- A slider that chooses between plain and hammer drilling. It lies across the tail of the drill's spindle.
- Datum: the slider's front face and the spindle's axis.
- A 5 mm steel ball in the turning spindle's tail rests 0.3 mm ahead. In plain drilling the slider stops it, under 200 N. In hammer drilling the ball must travel on to 1.5 mm behind the datum.
- A plastic wall 1.6 mm behind the datum backs the slider.
- It slides 5 mm sideways in a channel 14.2 mm high. Walls 20 mm to either side of the axis end the travel.
- A sprung 3 mm ball, 10.7 mm to one side of the axis, must hold it at both ends.
- Push buttons go on its two ends from outside. Each has a slot 1.4 × 6.1 mm, 6 mm deep, which starts 23.5 mm from the slider's middle.
- 200,000 a year, running in grease.

A flat strip can do all of this, so I stamp it from 1.5 mm steel. That leaves 0.1 mm to the wall behind.

The ball decides the material. A 5 mm ball pressed on a flat with 200 N makes a peak contact pressure of about 4.4 GPa, close to what fully hard steel bears. I use 16MnCr5, punched soft and then case hardened. Wear under the spinning ball needs a test.

The body is 35 × 14 mm, so its shoulders meet the side walls after exactly 5 mm. A 6 mm hole, 2.5 mm off the middle, lies behind the ball at one end of the travel. At the other end its edge is 2 mm away and the ball meets solid steel. Two holes of 2.2 mm, 5 mm apart, catch the detent ball.

Tangs 6 mm wide and 12 mm long reach into the buttons. Barbs of about 0.3 mm on their edges bite into the plastic, so no screw or glue is needed.

The part in FreeCAD (millimetres):

```python
"""Selector shoe. Its front face lies on z = 0, with its middle at the origin.

The spindle's axis passes at x = 2.5 in plain drilling and at x = -2.5, through the large hole, in hammer drilling.
"""

import FreeCAD as App
import Part
from FreeCAD import Vector

SHOE_T = 1.5
SHOE_H = 14
SHOE_L = 35
TANG_H = 6
TANG_L = 12
SHOE_TRAVEL = 5
SHOE_HOLE = 6
BARB = 0.35
BARB_L = 4
SHOE_R = 0.5
DETENT_Y = 10.7
DETENT_HOLE = 2.2
SHOE_HOLES = [(-SHOE_TRAVEL / 2, SHOE_HOLE), (DETENT_Y - SHOE_TRAVEL / 2, DETENT_HOLE), (DETENT_Y + SHOE_TRAVEL / 2, DETENT_HOLE)]


def shoe_outline():
    """Along x lies the way it slides; the barbs of its tangs bite into the buttons."""
    end, tip = SHOE_L / 2, SHOE_L / 2 + TANG_L
    edge = [(tip, TANG_H / 2 - BARB), (tip - BARB_L, TANG_H / 2 + BARB), (tip - BARB_L - BARB, TANG_H / 2), (end, TANG_H / 2), (end, SHOE_H / 2)]
    half = [(x, -y) for x, y in edge[::-1]] + edge
    return half + [(-x, -y) for x, y in half]


points = [Vector(x, y, 0) for x, y in shoe_outline()]
profile = Part.Face(Part.makePolygon(points + points[:1]))
shoe = profile.extrude(Vector(0, 0, SHOE_T))
corners = [e for e in shoe.Edges if e.BoundBox.ZLength > SHOE_T / 2]
shoe = shoe.makeFillet(SHOE_R, corners)
for x, d in SHOE_HOLES:
    shoe = shoe.cut(Part.makeCylinder(d / 2, SHOE_T + 2, Vector(x, 0, -1)))

result = shoe
Part.show(result)
```
